- Plain guide for a sliding steel rack in an air actuator.
- Datum: cylinder axis, midway along the guide.
- Aluminium housing: 42 mm bore, with a shoulder at -33.5 that leaves a 39.5 mm opening. The guide goes in from the positive end, which must stay inside +35. Nothing else may hold it, up to 93 °C.
- Rack: 37.87 mm across, 70 long, ±7.85 mm of travel, greased.
- A 43 mm pinion meshes from below; its axis is 32.7 mm under the datum, at right angles. A 44.42 mm bush on that same axis starts 16.6 mm to one side of the rack's centre plane.
- Load: 865 N upward at one end with 105 N downward at the other, changing ends with each swing.
- The press tool must be able to set its angle.
- 2,000 a year.

Steel sliding on a greased guide under reversing load asks for bronze. A sleeve turned from tube in one chucking keeps bore and outside concentric.

The outside is 42.07 mm, a 0.07 mm press fit. Aluminium outgrows bronze by 5.6 × 10⁻⁶ × 42 × 73 = 0.017 mm at 93 °C, so the grip lasts. The 38 mm bore closes a little when pressed in and leaves the rack 0.07 mm of play.

At 67 mm the sleeve is nearly as long as the rack, which keeps the end loads low. A window 38 mm long opens the underside up to 8.5 mm below the axis. The neighbouring bush reaches to 10.5 mm below it, and the pinion to 11.2, so both clear. Each end keeps a ring, 14.5 mm long, that can also take the downward load.

A 4 mm wide notch in the positive end sets the window's angle on the press tool.

The part in CadQuery (millimetres):

```python
"""Rack support. Along Z, the window toward -X, the notch at +Z."""

import cadquery as cq

LEAD_IN = 0.5
SUPPORT_SEAT_D = 42
SUPPORT_L = 67
SUPPORT_D, SUPPORT_BORE = SUPPORT_SEAT_D + 0.07, 38  # press fit
WINDOW_L, WINDOW_FLOOR = 38, 8.5  # for the pinion; its floor lies this far under the cylinder axis
NOTCH_W, NOTCH_L = 4, 3  # clocks the window on the press's mandrel


support = (
    cq.Workplane("XY")
    .cylinder(SUPPORT_L, SUPPORT_D / 2)
    .faces(">Z")
    .workplane()
    .hole(SUPPORT_BORE)
    .edges("%CIRCLE")
    .chamfer(LEAD_IN)
)

openings = (
    cq.Workplane("YZ")
    .workplane(offset=-WINDOW_FLOOR)
    .rect(SUPPORT_D, WINDOW_L)
    .moveTo(0, SUPPORT_L / 2)
    .slot2D(2 * NOTCH_L, NOTCH_W, 90)
    .extrude(-SUPPORT_D / 2)
)

result = support.cut(openings)
```
